Design the axis side of a claw coupling between a motor and a ball screw. The customer's kit brings the other hub, with two claws of 30 mm outside diameter, and a size 14 elastomer spider between them.

Zero is the shoulder of the screw's journal. The journal is 6 mm in diameter and 15.5 long, with a 2 × 2 × 10 key centred 8 mm out, standing 0.8 mm proud. Our claw tips must end 26 mm out. Everything turns inside a 30.5 mm bore, so nothing may stick out.

It transmits 2 Nm in both directions at up to 4,200 rpm and may not work loose or rattle. It has to come off again for service. Yearly need: 1,500.

A key alone would rattle as the drive reverses, so the hub also clamps. A 1 mm slit opens the bore on the side away from the keyway, and an M4 screw 9 mm off the axis draws it shut. The screw's head is sunk so that it stays inside the 30 mm outline.

The key is the backup. At 2 Nm it pushes with 670 N on 0.8 × 8 mm of keyway, about 105 MPa. That suits 7075-T6 and keeps the hub light on a thin shaft.

The hub is 16 mm long, to cover the journal, and the claws add 10. Their hollow flanks follow the spider's lobes. Outside and bore are turned in one chucking, so they run true. The keyway is then broached, and claws and slit are milled.

CAD program (build123d, mm):

```python
"""Coupling hub. The axis's half of a claw coupling, slit and keyed."""

from build123d import *

LEAD_IN = 0.3
JOURNAL_D = 6
KEY_W = 2
KEY_DEPTH = 1.2
HUB_D = 30
HUB_L = 16
HUB_EDGE = 0.5
CLAW_L = 10
CLAW_R, LOBE_AT, LOBE_R = 8, 11.5, 5.2  # the claws' hollow flanks take a size 14 spider
HUB_BORE = JOURNAL_D + 0.01
SLIT_W, HUB_SCREW_X, HUB_SCREW_Z, HUB_SEAT, HUB_CBORE = 1, 9, 7, 4, 7.5
CLEAR_D = 4.5


def rounded(corners, plane=Plane.XY):
    """A face through corners (u, v) or (u, v, radius)."""
    with BuildSketch(plane) as outline:
        with BuildLine():
            Polyline(*[c[:2] for c in corners], close=True)
        make_face()
        for u, v, *radius in corners:
            if radius:
                fillet(outline.vertices().sort_by_distance((u, v, 0))[0], radius[0])
    return outline.sketch


def facing(way, spot):
    """The place at spot whose z axis points along way."""
    return Plane(spot, z_dir=way).location


def turned(outline):
    """The solid of revolution about z of an outline (r, z)."""
    with BuildPart() as body:
        revolve(rounded(outline, Plane.XZ), Axis.Z)
    return body.part


def hole(*steps, chamfer=LEAD_IN, point=False):
    """A hole down from z = 0 in steps (diameter, depth), with a chamfered mouth and perhaps a drill's point."""
    r = steps[0][0] / 2
    outline, top = [(0, 0), (r + chamfer, 0)] if chamfer else [(0, 0)], -chamfer
    for d, depth in steps:
        outline += [(d / 2, top), (d / 2, -depth)]
        top = -depth
    return turned(outline + [(0, top - point * 0.3 * steps[-1][0])])


def drill(shape, way, spots):
    """Cuts the hole into the face that looks along way, at every spot."""
    with Locations(*[facing(way, spot) for spot in spots]):
        add(shape, mode=Mode.SUBTRACT)


KEYWAY_TO = JOURNAL_D / 2 + KEY_W - KEY_DEPTH + 0.2

with BuildPart() as hub:
    Cylinder(HUB_D / 2, HUB_L + CLAW_L, align=(Align.CENTER, Align.CENTER, Align.MIN))
    chamfer(hub.edges().filter_by(GeomType.CIRCLE), HUB_EDGE)
    with BuildSketch(Plane.XY.offset(HUB_L)):
        Circle(CLAW_R)
        with PolarLocations(LOBE_AT, 4, start_angle=45):
            Circle(LOBE_R)
        with PolarLocations(0, 2):  # room for the motor hub's claws
            Polygon((0, 0), (HUB_D, -HUB_D), (HUB_D, HUB_D), align=None)
    extrude(amount=CLAW_L, mode=Mode.SUBTRACT)
    drill(hole((HUB_BORE, HUB_L)), (0, 0, -1), [(0, 0, 0)])
    # Keyway, slit and clamp screw
    Box(KEYWAY_TO, KEY_W, HUB_L, align=(Align.MAX, Align.CENTER, Align.MIN), mode=Mode.SUBTRACT)
    Box(HUB_D, SLIT_W, HUB_L, align=(Align.MIN, Align.CENTER, Align.MIN), mode=Mode.SUBTRACT)
    steps = (HUB_CBORE, HUB_D / 2 - HUB_SEAT), (CLEAR_D, HUB_D / 2), (4, HUB_D)
    drill(hole(*steps, chamfer=0), (0, 1, 0), [(HUB_SCREW_X, HUB_D / 2, HUB_SCREW_Z)])

result = hub.part
```
